This piece closes the tub that keeps a robotic mower's electronics dry, and carries its sensor head. x runs back from the mower's nose, y right from its middle, z up from the tub's flange.

- Seal: a 3 mm cord in a 2.4 mm deep groove, round x 47 to 605, y ±147.
- Flange holes, 4.6 mm, reached from below: (40.5,±40), (70,±132), and y ±155 at x 138, 205, 285, 385, 432, 538. Two more inside the seal, reached from the battery bay, which has its own sealed hatch: (574,±45).
- Rear cover's screws pass at (574,±157).
- Head: rests flat at z 36, screwed from above at (146,-31) and (204,-31).
- Height drive below: z 55.5 within 48 mm of (353,-39), z 61.5 within 40 mm. Toward (324,24) its carriage reaches out to 54 mm, at z 42. Within 33 mm of there its gears and shafts reach higher; the highest is the screw's end, z 73.5 at (348,-27).
- Sealed sockets, 16 mm holes, 3 mm wall: (158,128), (278,-118). One 12 mm vent.
- Room above: z 10 at x 36, z 20 at x 47, z 40 from x 75, z 80 from x 290, z 99 at x 440. At x 366 a rib of the mower's shell hangs to z 50 beyond y 118. Behind x 529 the rear cover leaves z 35, falling to z 27 at x 590. The head fills all within 118 mm of (214,94).
- IP66. 40,000 a year.

The lid must press evenly on a long seal and clear one tall mechanism without lifting the head. PC-ABS, injection moulded, gives a stiff, tough cover with every boss and rib in one shot.

- The roof is flat at z 36 for the head. Only a hump over the height drive rises to z 78, and its 3.5 mm wall leaves 1 mm over the screw's end.
- Sixteen flange bosses stand outside the seal, so their open pilots can't leak. Two blind bosses inside the seal draw down the rear edge. Neighbouring screws are less than 120 mm apart.
- The head's two bosses hang under the roof and are blind, so its screws don't open the dry side.
- Ribs 6.5 mm deep cross the roof and the hump against sagging.
- Walls lean at least 3 degrees to leave the mould. The wall is thinned to 3 mm with a flat seat at each socket. The vent sits on top of the hump, where water runs off.

The model, in build123d:

```python
"""Lid. Here z is up from the lawn, so the tub's flange lies at 172 (RIM_Z)."""

import math
from functools import cache
from build123d import *

WALL = 3.5
RIB = 1.8
DRAFT = 1
BOSS_D, PILOT_D, CLEAR_D, BOSS_H = 8.6, 3.3, 4.6, 13.5  # for 4.2 thread-forming screws
GROMMET_SEAT = 3
SIGNAL_HOLE = 16
VENT_HOLE = 12
TRAY_Z = 208
HEAD_FEET = [(146, -31), (204, -31)]
HEAD_CABLE, PANEL_CABLE, VENT_AT = (158, 128), (278, -118), (440, 70)
COVER_EAR = (574, 157)
RIM_Z = 172
TUB = [(47, 147, 80), (594, 147, 14), (605, 0, 400)]
LID_FLANGE = [(35, 60, 8), (41, 94, 30), (66, 136, 50), (118, 163, 40), (582, 163, 6), (599.3, 149, 6), (610, 0, 400)]
LID_SCREWS = [(40.5, 40), (70, 132), (138, 155), (205, 155), (285, 155), (385, 155), (432, 155), (538, 155)]
LID_TOWER = (574, 45)  # screws from inside the battery bay draw the lid's rear edge onto its seal
LID_SIDE = [(20, 150), (20, 182), (56, 182, 20), (128, TRAY_Z, 40), (518, TRAY_Z, 20), (535, 202, 20), (562, 197, 60), (620, 176), (620, 150)]
HUMP, HUMP_TOP = [(342, 112, 14), (342, 42, 20), (297, -8, 20), (297, -128, 18), (532, -136, 14), (494, -66, 70), (494, 66, 70), (532, 136, 14)], 250


def tan(degrees):
    return math.tan(math.radians(degrees))


def both(places):
    """Each place on the left and on the right."""
    return [(p[0], side * p[1], *p[2:]) for p in places for side in (-1, 1)]


def whole(half):
    """A closed outline from its right half, given from front to rear."""
    return [(p[0], -p[1], *p[2:]) for p in half if p[1]] + half[::-1]


def turns(corners):
    """Each corner's place, the ways into and out of it, and the angle between them."""
    spots = [Vector(c[0], c[1]) for c in corners]
    ways = [(spot - before).normalized() for before, spot in zip(spots[-1:] + spots, spots)]
    return [(spot, a, b, math.atan2(a.cross(b).Z, a.dot(b))) for spot, a, b in zip(spots, ways, ways[1:] + ways[:1])]


def grown(corners, by):
    """Corners (x, y, radius), moved outward."""
    bends = turns(corners)
    hand, moved = math.copysign(1, sum(turn for *_, turn in bends)), []
    for corner, (spot, a, b, turn) in zip(corners, bends):
        spot += Vector(a.Y + b.Y, -a.X - b.X) * (hand * by / (1 + a.dot(b)))
        moved.append((spot.X, spot.Y, max(corner[2] + by * hand * math.copysign(1, turn), 0.3) if corner[2:] and corner[2] else 0))
    return moved


def outline(corners, z=0, grow=0, plane=Plane.XY):
    """A closed wire through corners (x, y, radius), moved outward by grow."""
    bends = []
    for (x, y, r), (_, a, b, turn) in zip(grown(corners, grow), turns(corners)):
        spot, leg = Vector(x, y, z), r * math.tan(abs(turn) / 2)
        bends.append((spot - a * leg, spot + (b - a).normalized() * (r / math.cos(turn / 2) - r), spot + b * leg, r))
    edges = []
    for (start, middle, end, r), after in zip(bends, bends[1:] + bends[:1]):
        edges += [Edge.make_three_point_arc(start, middle, end)] if r else []
        edges += [Edge.make_line(end, after[0])] if (after[0] - end).length > 1e-5 else []
    return Wire(edges).transform_shape(plane.reverse_transform)


def stack(corners, levels, plane=Plane.XY):
    """A solid through one outline at several (height, growth)."""
    return Solid.make_loft([outline(corners, z, grow, plane) for z, grow in levels], ruled=True)


def prism(corners, z0, z1, grow=0, draft=DRAFT, plane=Plane.XY):
    """An outline that holds at z0 and draws in toward z1 by the draft."""
    if not draft:
        return Solid.extrude(Face(outline(corners, z0, grow, plane)), plane.z_dir * (z1 - z0))
    return stack(corners, [(z0, grow), (z1, grow - abs(z1 - z0) * tan(draft))], plane)


def peg(at, z0, z1, d, draft=DRAFT, plane=Plane.XY):
    """A round boss or hole, d across at z0, that draws in toward z1."""
    base = Plane(plane.from_local_coords((at[0], at[1], z0)), plane.x_dir, plane.z_dir * math.copysign(1, z1 - z0))
    height = abs(z1 - z0)
    return Solid.make_cone(d / 2, d / 2 - height * tan(draft), height, base) if draft else Solid.make_cylinder(d / 2, height, base)


def rib(a, b, z0, z1, t=RIB, draft=0.6, plane=Plane.XY):
    """A rib from a to b, t thick at its tip z1 and thicker toward its root z0."""
    n = Vector(a[1] - b[1], b[0] - a[0]).normalized() * (t / 2)
    return prism([(a[0] + n.X, a[1] + n.Y), (a[0] - n.X, a[1] - n.Y), (b[0] - n.X, b[1] - n.Y), (b[0] + n.X, b[1] + n.Y)], z1, z0, draft=-draft, plane=plane)


def across(profile, y0=-300, y1=300, grow=0):
    """A side profile (x, z, radius) drawn across the mower."""
    return prism(profile, -y0, -y1, grow, 0, Plane.XZ)


def cut(*tools):
    add(list(tools), mode=Mode.SUBTRACT)


def corners_of(shape, inside=True):
    """The edges at which a solid's faces meet in a sharp inside corner, or in an outside one."""
    sides = {}
    for face in shape.faces():
        for edge in face.edges():
            sides.setdefault(edge, []).append((face.normal_at(edge @ 0.5), edge % 0.5))
    bends = {edge: (pair[0][0].cross(pair[1][0]).dot(pair[0][1]), pair[0][0].get_angle(pair[1][0])) for edge, pair in sides.items() if len(pair) == 2}
    return ShapeList(edge for edge, (hand, angle) in bends.items() if angle > 35 and (hand < 0) == inside)


def room(form, radius=WALL / 2):
    """A form that hollows a moulding, with its edges rounded."""
    return form.fillet(radius, corners_of(form, inside=False))


def pilot(at, z0, z1, d=PILOT_D, plane=Plane.XY):
    """The cored hole for a thread-forming screw."""
    return peg(at, z0, z1, d, 0, plane)


def grommet_hole(at, outer, d, way=1):
    """A hole for a grommet or a socket, with a flat seat on the far side of the wall."""
    return [peg(at, outer + way, outer - way * 5, d, 0), peg(at, outer - way * GROMMET_SEAT, outer - way * (WALL + 1), d + 6, 0)]


def deep_pilot(at, mouth, floor, d=PILOT_D, plane=Plane.XY):
    """A pilot hole that is too deep to go without draft."""
    return peg(at, mouth, floor, d + 0.1, 0.6, plane)


@cache
def lid_form(depth=0):
    body = prism(whole(TUB), RIM_Z - depth, 215, -0.2 - depth, 3) & across(LID_SIDE, grow=-depth)
    return body.fuse(stack(HUMP, [(190, 1.5 - depth), (HUMP_TOP - 4 - 0.6 * depth, -7 - depth), (HUMP_TOP - depth, -11 - 0.5 * depth)]))


with BuildPart() as lid:
    add([lid_form(), prism(whole(LID_FLANGE), RIM_Z, RIM_Z + WALL, draft=0)])
    fillet(corners_of(lid.part), WALL / 2)
    cut(room(lid_form(WALL)))
    add([peg(p, RIM_Z + 9.5, RIM_Z + 1, BOSS_D, -DRAFT) for p in both(LID_SCREWS)])
    # blind bosses for the head's screws and for the two inside the seal, and ribs under the roof
    add([peg(p, TRAY_Z - BOSS_H, TRAY_Z - 1, BOSS_D, -DRAFT) for p in HEAD_FEET] + [peg(p, RIM_Z, TRAY_Z, BOSS_D, -DRAFT) & lid_form(1) for p in both([LID_TOWER])])
    cut(*(deep_pilot(p, TRAY_Z, TRAY_Z - BOSS_H + 2) for p in HEAD_FEET), *(deep_pilot(p, RIM_Z, RIM_Z + 16) for p in both([LID_TOWER])))
    add([rib((x, -140), (x, 140), TRAY_Z - 2, TRAY_Z - 10) for x in (135, 190, 262)] + [rib((x, -122), (x, 122), HUMP_TOP - 2, HUMP_TOP - 10) & lid_form(1) for x in (412, 462)])
    cut(*(pilot(p, RIM_Z - 1, RIM_Z + 11) for p in both(LID_SCREWS)), *(peg(p, 170, 180, CLEAR_D, 0) for p in both([COVER_EAR])))
    cut(*grommet_hole(HEAD_CABLE, TRAY_Z, SIGNAL_HOLE), *grommet_hole(PANEL_CABLE, TRAY_Z, SIGNAL_HOLE), peg(VENT_AT, 230, 260, VENT_HOLE, 0))

result = lid.part
```
